The shaft of a 400 W servo motor carries up to 4.57 N m at up to 6000 rpm, with 245 N across it at -15 mm and 98 N pushing inward; positions run rearward from the mounting face. Its output end is 14 h6 from -30 mm, with a 5 mm key 22 mm long sunk 3 mm, an M5 thread 10 mm deep and a stop for the customer's hub ahead of the pilot at -2.8 mm; behind it come a 15 mm seal lip near -1.3 mm, a 15 mm bearing from 4.2 to 15.2 mm, rotor sheets and balance rings with 16.00 mm bores from 16.5 to 59.5 mm, a 12 mm bearing from 67 to 75 mm, and an encoder hub whose 8 mm bore ends at 79.4 mm, held by an M3 screw. The sheets slide on from the rear and are clocked by a tongue 2.95 mm wide that reaches in to 7.15 mm from the axis, and 60,000 shafts are needed a year.

The side load bends the shaft by 245 N x 24.7 mm = 6.05 N m at the front bearing, about 18 MPa in 15 mm. Stiffness and hard-wearing seats matter more than strength. All steels are about equally stiff, so the diameters see to the first; for the second it is turned from heat-treated 42CrMo4, knurled under the rotor sheets and ground on its other fits.

One 19 mm collar, from 15.2 to 16.5 mm, stops the front bearing on one side and the rotor on the other. Behind it every seat is smaller than the last, 16.05, 12.01 and 8.02 mm, so each part passes freely to its own press fit. Reliefs 0.2 mm deep at the shoulders let the wheel run out and the parts sit flat.

A groove 3 mm wide, with its floor 7 mm from the axis, takes the tongues. It misses the rear bearing's seat, whose radius is only 6 mm. The tail stops at 79 mm, 0.4 mm short of the hub's floor, so the screw clamps the hub on the bearing. Both end holes have 60 degree mouths, which serve as grinding centres.

The part in build123d (millimetres):

```python
"""Shaft."""

from build123d import *

SHAFT_D = 14
SHAFT_OUT = 30
END_THREAD = 5
END_DRILL_L = 12.5
END_SINK = 6.6
KEY_W = 5
KEYWAY_L = 22.5
KEYWAY_DEPTH = 3
KEY_TIGHT = 0.02
TIP_CHAMFER = (0.9, 1.5)
LEAD_IN = 0.4
UNDERCUT_W, UNDERCUT = 1.1, 0.2
FRONT_BEARING, FRONT_BEARING_Z = (15, 35, 11, 21.4), 4.2
REAR_BEARING, REAR_BEARING_Z = (12, 28, 8, 17.1), 67
BEARING_TIGHT = 0.01
FRONT_BEARING_END = FRONT_BEARING_Z + FRONT_BEARING[2]
REAR_BEARING_END = REAR_BEARING_Z + REAR_BEARING[2]
SHEET_T, SHEETS, STACK_Z = 0.5, 80, 18
STACK_L = SHEETS * SHEET_T
STACK_END = STACK_Z + STACK_L
CORE_BORE = 16
CORE_TIGHT = 0.05  # seat as turned; the straight knurl, DIN 82 RAA 0.6, is not drawn and raises its crests to about 16.25
GUIDE_W = 3
GUIDE_FLOOR = 7
BALANCE_T = 1.5
COLLAR_D, NECK_D, TAIL_D, TAIL_END = 19, 15.6, 8, 79
SHOULDER_Z = -3.5  # stops a hub clear of the pilot and the oil seal
TAIL_THREAD = 3
TAIL_DRILL_L = 9
TAIL_SINK = 4
HUB_TIGHT = 0.02


def level(z):
    return Plane.XY.offset(z)


def from_top(y):
    """A plane that looks down on the motor; its own x and y are the motor's x and z."""
    return Plane((0, y, 0), x_dir=(1, 0, 0), z_dir=(0, -1, 0))


def half_section(points):
    """Half of a round piece's section, from (radius, z) corners."""
    with BuildSketch(Plane.XZ) as section:
        with BuildLine():
            Polyline(points, close=True)
        make_face()
    return section.sketch


COLLAR_END, CORE_SEAT_END = STACK_Z - BALANCE_T, STACK_END + BALANCE_T + 2.5
FRONT_JOURNAL, REAR_JOURNAL = (FRONT_BEARING[0] + BEARING_TIGHT) / 2, (REAR_BEARING[0] + BEARING_TIGHT) / 2
CORE_SEAT, TAIL_R, JOURNAL_END = (CORE_BORE + CORE_TIGHT) / 2, (TAIL_D + HUB_TIGHT) / 2, REAR_BEARING_END - 0.3
GUIDE_END = COLLAR_END + 0.1
SHAFT_FRONT = [(SHAFT_D / 2 - TIP_CHAMFER[0], -SHAFT_OUT), (SHAFT_D / 2, TIP_CHAMFER[1] - SHAFT_OUT), (SHAFT_D / 2, SHOULDER_Z - 1), (FRONT_JOURNAL, SHOULDER_Z), (FRONT_JOURNAL, FRONT_BEARING_END), (COLLAR_D / 2, FRONT_BEARING_END)]
SHAFT_REAR = [(TAIL_R - LEAD_IN, TAIL_END), (TAIL_R, TAIL_END - LEAD_IN), (TAIL_R, JOURNAL_END), (REAR_JOURNAL - LEAD_IN, JOURNAL_END), (REAR_JOURNAL, JOURNAL_END - LEAD_IN), (REAR_JOURNAL, REAR_BEARING_Z),
              (NECK_D / 2 - 0.3, REAR_BEARING_Z), (NECK_D / 2, REAR_BEARING_Z - 0.3), (NECK_D / 2, CORE_SEAT_END + 1), (CORE_SEAT, CORE_SEAT_END), (CORE_SEAT, COLLAR_END), (COLLAR_D / 2, COLLAR_END)]
SHAFT_RELIEFS = [(FRONT_JOURNAL, FRONT_BEARING_END, -1), (CORE_SEAT, COLLAR_END, 1), (REAR_JOURNAL, REAR_BEARING_Z, 1), (TAIL_R, JOURNAL_END, 1)]

with BuildPart() as shaft:
    revolve(half_section([(0, -SHAFT_OUT), *SHAFT_FRONT, *reversed(SHAFT_REAR), (0, TAIL_END)]), Axis.Z)
    with BuildSketch(Plane.XZ):
        with Locations([(r, z + way * UNDERCUT_W / 2) for r, z, way in SHAFT_RELIEFS]):
            Rectangle(2 * UNDERCUT, UNDERCUT_W)
    revolve(axis=Axis.Z, mode=Mode.SUBTRACT)
    with BuildSketch(from_top(SHAFT_D / 2 - KEYWAY_DEPTH)):
        with Locations((0, -SHAFT_OUT)):
            SlotOverall(2 * KEYWAY_L, KEY_W - KEY_TIGHT, rotation=90)
    extrude(amount=-KEY_W, mode=Mode.SUBTRACT)
    with BuildSketch(from_top(GUIDE_FLOOR)):
        with Locations((0, TAIL_END)):
            SlotOverall(2 * (TAIL_END - GUIDE_END), GUIDE_W, rotation=90)
    extrude(amount=-GUIDE_W, mode=Mode.SUBTRACT)
    with Locations(Plane((0, 0, -SHAFT_OUT), z_dir=(0, 0, -1))):
        CounterSinkHole(END_THREAD / 2, END_SINK / 2, END_DRILL_L, 60)
    with Locations(level(TAIL_END)):
        CounterSinkHole(TAIL_THREAD / 2, TAIL_SINK / 2, TAIL_DRILL_L, 60)

result = shaft.part
```
